The radio in our surveying instrument's handle needs an antenna that folds flat for the case and swings up 90 degrees for work. Please design its body.

The antenna itself is a printed strip, 106 x 16.8 x 0.8 mm, with adhesive. Its 0.8 mm lead comes through a hollow brass pivot, 5.9 mm across, which stands 4.3 mm out of the handle's rear face and turns with your part. A spring pulls the two against that face with 15 N.

Round the pivot the handle has two lugs as stops: 3.6 mm high, from 5.3 to 8.2 mm radius, each 45 degrees wide. Counted from the folded position toward upright, they are centred at 45 and 225 degrees.

Folded, it lies along a crossbar 20.2 mm high, with 136 mm free ahead of the pivot and 18 mm behind. Gloved users must be able to lift it. Rain, sun, -20 to +50 °C; 1,500 a year.

Metal would screen the strip, so the body is a moulded PC-ABS blade. It is 20 mm wide, to hide behind the crossbar, and 7 mm thick, with 1.5 mm walls. It is open toward the handle, so a plain two-part mould can make it. The mould half on the open side forms the lip's underside and the end face below it. If that face leaned 1 degree like the blade's sides, over its 5 mm it would catch this half by 5 x tan 1° = 0.09 mm. So it leans the other way: it lies 119.9 mm from the pivot at the lip, and 119.8 mm at the open edge, where the wall is 1.3 mm thick.

The strip closes that open side ahead of the pivot. It lies on two thin ledges 0.8 mm deep, flush with the edge.

At the pivot a 9.2 mm boss runs on the handle's face and keeps the blade 0.3 mm off it. The pivot is bonded into its 6.08 mm bore, and a slot in the boss lets the lead through to the strip.

Two blocks, 45 degrees wide, stand square to the blade on either side of the boss. Between lugs of the same width they leave 180 - 45 - 45 = 90 degrees of swing. Each block is cored with a 2 mm hole against sink marks.

At the tip a lip reaches to 123 mm from the pivot, for a fingernail. A gloved finger lifts the blade by its lower edge, which is 7 mm deep and stands out behind the crossbar.

The model, in CadQuery:

```python
"""Antenna. It turns about z. The blade lies along x, open toward z = 0; the handle's rear face is at z = -0.3. Two blocks meet the handle's lugs, folded and upright."""

import math
import cadquery as cq

UP = (0, 0, 1)
DOWN = (0, 0, -1)
SIDES = (1, -1)


def polar(r, angle, z=None):
    point = (r * math.cos(math.radians(angle)), r * math.sin(math.radians(angle)))
    return point if z is None else (*point, z)


DRAFT = 1  # upright faces of castings and mouldings lean by this
BAR_REAR = 25
ANTENNA_L = 123
ANTENNA_W = 20
ANTENNA_T = 7
RADIATOR = (106, 16.8, 0.8, 65.4)  # length, width, thickness and middle
ANTENNA_Y = BAR_REAR + 0.3


def rod(at, way, d, length, draft):
    """A round feature that narrows by its draft on the way."""
    return cq.Solid.makeCone(d / 2, d / 2 - length * math.tan(math.radians(draft)), length, cq.Vector(*at), cq.Vector(*way))


def sector(inner, outer, middle):
    """An eighth of an octagonal ring."""
    return [polar(r, middle + side * 22.5) for r, side in ((outer, -1), (outer, 1), (inner, 1), (inner, -1))]


r, wall = ANTENNA_W / 2, 1.5


def blade(height, inset=0):
    """The blade's drafted body, with its outline moved inward by the inset."""
    radius, end = r - inset, ANTENNA_L - 3 - inset
    return (
        cq.Workplane("XY")
        .moveTo(0, radius)
        .threePointArc((-radius, 0), (0, -radius))
        .lineTo(end, -radius)
        .lineTo(end, radius)
        .close()
        .extrude(height, taper=DRAFT)
    )


# the mould half on the open side forms the end face under the lip
end_face = cq.Workplane("XY", origin=(ANTENNA_L - 1.2, 0, 0)).rect(4, ANTENNA_W + 2).extrude(ANTENNA_T - 2, taper=DRAFT)
# a lip for the fingernail
lip = cq.Workplane("XY", origin=(ANTENNA_L - 2, -2, ANTENNA_T - 2)).rect(4, 15).extrude(2, taper=DRAFT)
antenna = blade(ANTENNA_T).cut(end_face).union(lip).cut(blade(ANTENNA_T - wall, inset=wall))

ledge_l, ledge_w = RADIATOR[0] - 8, 0.9
ledge_h = ANTENNA_T - 1 - RADIATOR[2]
spread = 2 * ledge_h * math.tan(math.radians(DRAFT))
for s in SIDES:  # ledges for the radiator, which closes the blade
    ledge = (
        cq.Workplane("XY", origin=(RADIATOR[3], s * 5, RADIATOR[2]))
        .rect(ledge_l, ledge_w)
        .workplane(offset=ledge_h)
        .rect(ledge_l + spread, ledge_w + spread)
        .loft(ruled=True)
    )
    antenna = antenna.union(ledge)

antenna = antenna.union(cq.Workplane(obj=rod((0, 0, ANTENNA_T - 1), DOWN, 9.2, ANTENNA_T - 1 + ANTENNA_Y - BAR_REAR, DRAFT)))
for angle in (90, 270):
    block = (
        cq.Workplane("XY")
        .polyline(sector(4, r - 0.5, angle))
        .close()
        .extrude(ANTENNA_T - 1.2, taper=0.6)
        .mirror("XY")
        .translate((0, 0, ANTENNA_T - 1))
    )
    hole = cq.Workplane(obj=rod(polar(6.8, angle, 0), UP, 2, ANTENNA_T - wall, 0.6))
    antenna = antenna.union(block).cut(hole)

bore = cq.Workplane(obj=rod((0, 0, -1), UP, 6.08, ANTENNA_T - wall + 1, 0.6))
keyway = cq.Workplane("XY", origin=(4, 0, -1)).rect(4, 2).extrude(ANTENNA_T - wall + 1, taper=DRAFT)
result = antenna.cut(bore).cut(keyway)
```
